- Closes a toy robot's left gear case.
- Datum: floor under the toy's centre; x outward, places as (y, z), mm.
- Frame edge at x = 11.2, inside corners (-17.75, 61.6), (-17.75, 13.5), (-9, 6.7), (9, 6.7), (17.2, 13.5), (17.2, 29.5), (8, 39.8), (-2.25, 39.8), (-2.25, 61.6). 2.3 mm screws: (-22.2, 19.5), (2.2, 44.1).
- Upright motor at x = 11.2, y = -10: can to x = 21.25, z = 36.5 to 61.5, 6.1 bosses at both ends; a terminal at x = 17.8, 2 wide along y, to z = 64.5.
- 2 mm pins to x = 28.3 at (-10, 23.5), (-2.8, 15.8), (7.4, 20.7); gears end at x = 18, 21.3, 26.1.
- 3 mm axle at (0, 29.5): 18.7 gear, x = 21.5 to 25.5, riding out to 26.1 when its clutch slips; then a 7.2 spring and flange to x = 33.1.
- Body wall x = 35.7 to 37.5, 6.2 hole; 2.3 mm body screw along y at x = 32.3, z = 12.5, through a gap from y = -1.5 to 0 between the body's bosses.
- Axle pulled outward with 90 N; 56 rpm, greased.
- 100,000 a year.

One ABS moulding does it all: it shuts in the grease, holds the pins' outer ends and carries the axle. At 56 rpm a 3 mm axle slides at 0.009 m/s, so a moulded 3.15 mm bore serves as the bearing.

The 1.4 mm shell is deep over the gears, to x = 26.5, and steps in to 21.4 beside the motor. Half seats at the parting hold the motor's bosses. The pins end in blind bosses, which stop 0.15 mm short of the gears. The crown gear's boss would pass within 0.2 mm of the output gear's teeth, so it is cut back on a radius of 9.75 mm, 0.4 mm clear. That leaves it thin on one side.

A cup houses the spring. Under a 90 N pull the axle's flange lands on the cup's 2 mm floor, at about 3 MPa. The cup's end stands 0.4 mm from the body wall, which backs it. A forked lug hooks round the body's screw and ties the case down.

CAD program (build123d, mm):

```python
"""Left cover."""

import math
from build123d import *

WALL = 1.8
DRAFT = 1
RIB_DRAFT = 0.5
SCREW_HOLE = 2.5
BOSS = 4.6
LEAD_IN = 0.3
BODY_HALF = 37.5
BODY_SCREWS_LOW = [(-32.3, 12.5), (32.3, 12.5)]
LUG_T = 1.5
WHEEL_R = 29.5
AXLE_BORE = 3.15
AXLE_FLANGE_X = (32.1, 33.1)
MODULE = 0.5
SHIFT = 0.3
CENTRES_OPEN = 0.05
PINION_TEETH = 10
SECOND_TEETH = 32
THIRD_TEETH = 35
OUTPUT_TEETH = 36
MOTOR_BOSS = 6.1
MOTOR_X = 11.2
MOTOR_Z = 36.5
CROWN_AT, SECOND_ANGLE = (-10, 23.5), -47
CROWN_HUB = (12, 18)
SECOND_X = (15.5, 17.5)
THIRD_X = (18.4, 20.9)
GEAR_END = 26.1
PIN_D = 2
PIN_L = 26
PIN_X0 = 2.3
PIN_BOSS = 4
CASE = [(-17.75, 61.6), (-17.75, 13.5), (-9, 6.7), (9, 6.7), (17.2, 13.5), (17.2, 29.5), (8, 39.8), (-2.25, 39.8), (-2.25, 61.6)]
CASE_WALL = 1.4
COVER_X = 26.5
TOWER_X = 21.4
BEARING_D = 6
CUP_D, CUP_X = 8.2, 35.3  # the cover's cup round the clutch spring: bore, and outer end
TIP_ROOM = 0.4  # between the output gear's teeth and the cover's pin bosses
CASE_SCREWS = [(-22.2, 19.5), (2.2, 44.1)]
CUT = Mode.SUBTRACT


def across(y):
    """A sketch plane with x and z as its axes; a positive extrusion runs toward the toy's face, at -y."""
    return Plane.XZ.offset(-y)


def beside(x):
    """A sketch plane with y and z as its axes."""
    return Plane.YZ.offset(x)


def slope(length, angle=DRAFT):
    return abs(length) * math.tan(math.radians(angle))


def outline(points, radius=0, grow=0):
    """A polygon with rounded corners, grown all round; radius is one number, or one for each corner."""
    corners, radii = [Vector(p) for p in points], radius if isinstance(radius, list) else [radius] * len(points)
    if sum(a.cross(b).Z for a, b in zip(corners, corners[1:] + corners[:1])) < 0:
        corners, radii = corners[::-1], radii[::-1]
    bends = []
    for k, (corner, r) in enumerate(zip(corners, radii)):
        a, b = (corner - corners[k - 1]).normalized(), (corners[(k + 1) % len(corners)] - corner).normalized()
        turn, out = math.atan2(a.cross(b).Z, a.dot(b)), Vector((a + b).Y, -(a + b).X).normalized()
        corner += out * (grow / math.cos(turn / 2))
        r = max(r + math.copysign(1, turn) * grow, 0.2) if r else 0
        reach = r * math.tan(abs(turn) / 2)
        bends.append((corner - a * reach, corner - out * (math.copysign(r, turn) * (1 / math.cos(turn / 2) - 1)), corner + b * reach) if r else (corner,))
    edges = []
    for k, bend in enumerate(bends):
        edges += [Edge.make_line(bends[k - 1][-1], bend[0]), *([Edge.make_three_point_arc(*bend)] if len(bend) > 1 else [])]
    return Face(Wire(edges))


def tapered(plane, points, length, radius=0, grow=0, draft=DRAFT):
    """An outline drawn out of its plane; it shrinks by the draft as it goes."""
    ends = [plane * outline(points, radius, grow), plane.offset(length) * outline(points, radius, grow - slope(length, draft))]
    return Solid.make_loft([end.outer_wire() for end in ends], ruled=True)


def oblong(u0, u1, v0, v1):
    return [(u0, v0), (u1, v0), (u1, v1), (u0, v1)]


def posts(plane, places, d, length, draft=RIB_DRAFT):
    """Round bosses or holes, d across in the plane; a negative draft widens them as they go."""
    way, far = plane.z_dir * math.copysign(1, length), d / 2 - slope(length, draft)
    starts = [Plane(plane.from_local_coords(p), x_dir=plane.x_dir, z_dir=way) for p in places]
    return [Solid.make_cone(d / 2, far, abs(length), s) if draft else Solid.make_cylinder(d / 2, abs(length), s) for s in starts]


def lead_ins(plane, places, d, way=1):
    """Chamfers for the mouths of holes that run from the plane along its normal (1) or against it (-1)."""
    return posts(plane, places, d + 2 * LEAD_IN, way * (LEAD_IN + 0.1), 45)


def through(face, y0, y1):
    """A sketched face drawn out between two depths."""
    return Solid.extrude(across(y0) * face, (0, y1 - y0, 0))


def centres(teeth):
    """The last mesh is not opened."""
    return MODULE * (teeth + PINION_TEETH) / 2 + (0 if teeth == OUTPUT_TEETH else CENTRES_OPEN)


AXLE_AT = (0, WHEEL_R)
SECOND_AT = (CROWN_AT[0] + centres(SECOND_TEETH) * math.cos(math.radians(SECOND_ANGLE)), CROWN_AT[1] + centres(SECOND_TEETH) * math.sin(math.radians(SECOND_ANGLE)))


def bearing_to(a, b):
    return math.degrees(math.atan2(b[1] - a[1], b[0] - a[0]))


def third_centre():
    """Where the third gear meshes with both the second and the output gear."""
    span, a, b = math.dist(AXLE_AT, SECOND_AT), centres(OUTPUT_TEETH), centres(THIRD_TEETH)
    turn = math.radians(bearing_to(AXLE_AT, SECOND_AT)) + math.acos((span**2 + a**2 - b**2) / (2 * span * a))
    return AXLE_AT[0] + a * math.cos(turn), AXLE_AT[1] + a * math.sin(turn)


THIRD_AT = third_centre()
GEAR_PINS = [CROWN_AT, SECOND_AT, THIRD_AT]
GEAR_SPANS = [CROWN_HUB, (SECOND_X[0], THIRD_X[1] + 0.4), (THIRD_X[0], GEAR_END)]
END_PLAY = 0.15
OUTPUT_D = MODULE * (OUTPUT_TEETH + 2 - 2 * SHIFT)
CASE_CORNERS = [0.6, 5, 5, 5, 5, 5, 5, CASE_WALL + 0.5, 0.6]
BULKHEAD_Z = (MOTOR_Z - CASE_WALL, MOTOR_Z)
DECK_Z = CASE[6][1]


def case_tub(x, length, grow, draft):
    return tapered(beside(x), CASE, length, CASE_CORNERS, grow, draft)


def motor_seats(side, grow=0):
    """Half bores for the motor's two bosses, and a slot for its terminals, on the side -1 (frame) or 1 (cover) of the parting."""
    y, top, r = CROWN_AT[0], CASE[0][1], MOTOR_BOSS / 2 + 0.05 + grow
    seats = [Solid.make_cylinder(r, 3.4, Plane((MOTOR_X, y, z - 1))) for z in (BULKHEAD_Z[0], top)]
    return [*seats, tapered(beside(MOTOR_X - side), oblong(y - 1.4, y + 1.4, top - 1, top + 2.4), side * (8.4 + grow), grow=grow + 0.1)]


def case_ears(x, length, draft):
    """Screw ears at the front and in the nook behind the motors."""
    (fy, fz), (ny, nz), r = *CASE_SCREWS, BOSS / 2
    front = [(fy - r, fz - r), (CASE[0][0] - 0.7, fz - r), (CASE[0][0] - 0.7, fz + r), (fy - r, fz + r)]
    nook = [(CASE[-1][0] + 0.7, nz - r), (ny + r, nz - r), (ny + r, nz + r), (CASE[-1][0] + 0.7, nz + r)]
    return [tapered(beside(x), front, length, [r - 0.1, 0, 0, r - 0.1], draft=draft), tapered(beside(x), nook, length, [0, r - 0.1, r - 0.1, 0], draft=draft)]


def cover_room(grow=0):
    """The inside of a cover: deep over the gears, shallow over the motor."""
    step = tapered(beside(TOWER_X + grow), oblong(-30, 30, DECK_Z - 0.3 + grow, 80), 10, draft=-DRAFT)
    return case_tub(MOTOR_X, COVER_X + grow - MOTOR_X, grow, 0.6) - step


CUP_FLOOR = AXLE_FLANGE_X[1] + 0.2

(x, z), outside = BODY_SCREWS_LOW[1], COVER_X + CASE_WALL
with BuildPart() as cover:
    add([cover_room(CASE_WALL), *case_ears(MOTOR_X, WALL, 0)])
    add(posts(beside(BODY_HALF - 0.1), [AXLE_AT], BEARING_D, COVER_X + 0.5 - BODY_HALF, -0.6) + posts(beside(COVER_X), GEAR_PINS, PIN_BOSS, PIN_X0 + PIN_L + 1.1 - COVER_X, DRAFT))
    add(posts(beside(CUP_X), [AXLE_AT], CUP_D + 2 * CASE_WALL, COVER_X + 0.5 - CUP_X, -0.6))
    add(tapered(beside(outside - 0.5), oblong(-LUG_T, 0, z - 3, z + 3), x + 2.9 - outside, grow=0.04, draft=RIB_DRAFT))  # the forked lug under a body screw
    add(through(outline(oblong(x - SCREW_HOLE / 2, x + 9, z - SCREW_HOLE / 2, z + SCREW_HOLE / 2), 1.2), -LUG_T - 1, 1), mode=CUT)
    add(cover_room(), mode=CUT)
    add(tapered(beside(MOTOR_X), oblong(CASE[0][0] - 0.5, CROWN_AT[0] + 1, BULKHEAD_Z[0], BULKHEAD_Z[1] - 0.1), outside - 0.5 - MOTOR_X, draft=-RIB_DRAFT))
    for at, (_, end) in zip(GEAR_PINS, GEAR_SPANS):
        add(posts(beside(end + END_PLAY), [at], PIN_BOSS + 0.15, COVER_X + 0.5 - end, -0.6))
    add(posts(beside(COVER_X), [AXLE_AT], OUTPUT_D + 2 * TIP_ROOM, CROWN_HUB[1] - COVER_X, -0.6), mode=CUT)  # the bosses are relieved round the output gear
    add(posts(beside(PIN_X0 + PIN_L + 0.1), GEAR_PINS, PIN_D + 0.04, -15, -RIB_DRAFT) + posts(beside(BODY_HALF), [AXLE_AT], AXLE_BORE, TOWER_X - BODY_HALF, -RIB_DRAFT) + posts(beside(MOTOR_X), CASE_SCREWS, SCREW_HOLE, WALL, 0), mode=CUT)
    add(posts(beside(CUP_FLOOR), [AXLE_AT], CUP_D, COVER_X - 0.1 - CUP_FLOOR, -0.6) + lead_ins(beside(CUP_FLOOR), [AXLE_AT], AXLE_BORE + 0.1) + motor_seats(1), mode=CUT)
    add([cone for at, (_, end) in zip(GEAR_PINS, GEAR_SPANS) for cone in lead_ins(beside(end + END_PLAY), [at], PIN_D + 0.2)], mode=CUT)

result = cover.part
```
